Two skids carry a 67 kg drone on streets, kerbs and its own hoses. Design the bare skid; 80 a year.

From the middle of its length:
- Two leg sockets are welded on top at ±210 mm. They lean 8° toward the craft and are coped to a 30 mm round.
- Rubber sleeves, bore 29 mm, outside 42 mm and 100 mm long, are pushed on at ±295 mm. The craft stands on these.
- Plugs close both ends.

Take a hard landing at 3 g, shared by four sleeves: 493 N each. The skid should slide over an edge and not dig in. It gets wet and scratched, and every gram has to fly.

Each sleeve pushes up 85 mm outside the nearest leg, so a hard landing bends the skid with 493 × 0.085 = 42 N m. A 30 × 1.5 mm tube has a section modulus of 912 mm³, which gives 46 MPa. That is low enough for 6061 even where welding has softened it, and 6061 both bends and welds well.

The middle is straight for 710 mm, so both sleeves lie on straight tube. Beyond it the ends rise by 14° on a 90 mm radius, three times the tube's diameter, which a mandrel bender makes without wrinkles. The tube's ends are about 22 mm higher than its middle. On the sleeves their underside is then about 28 mm above the street, so the skid rides up on a flat hose or a low edge. It doesn't climb a full kerb, which is 100 mm high or more: the craft must not drift against one as it lands.

The tube is bent soft and then aged. Powder coating comes after the sockets are welded on.

The part in CadQuery (millimetres):

```python
"""Skid."""

import math
import cadquery as cq

LEG_D = 30
LEG_WALL = 1.5
SKID_FLAT = 710
SKID_R = 90
SKID_RISE = 14
SKID_TIP = 80


def sin(degrees):
    return math.sin(math.radians(degrees))


def cos(degrees):
    return math.cos(math.radians(degrees))


def tan(degrees):
    return math.tan(math.radians(degrees))


SKID_CORNER = SKID_FLAT / 2 + SKID_R * tan(SKID_RISE / 2)
SKID_END = SKID_TIP + SKID_R * tan(SKID_RISE / 2)

tip_y = SKID_CORNER + SKID_END * cos(SKID_RISE)
tip_z = SKID_END * sin(SKID_RISE)
bend_y = SKID_FLAT / 2 + SKID_R * sin(SKID_RISE)
bend_z = SKID_R * (1 - cos(SKID_RISE))

path = (
    cq.Workplane("YZ")
    .moveTo(-tip_y, tip_z)
    .lineTo(-bend_y, bend_z)
    .tangentArcPoint((-SKID_FLAT / 2, 0), relative=False)
    .lineTo(SKID_FLAT / 2, 0)
    .tangentArcPoint((bend_y, bend_z), relative=False)
    .lineTo(tip_y, tip_z)
)

tip_plane = cq.Plane(
    origin=(0, -tip_y, tip_z),
    xDir=(1, 0, 0),
    normal=(0, cos(SKID_RISE), -sin(SKID_RISE)),
)

result = (
    cq.Workplane(tip_plane)
    .circle(LEG_D / 2)
    .circle(LEG_D / 2 - LEG_WALL)
    .sweep(path)
)
```
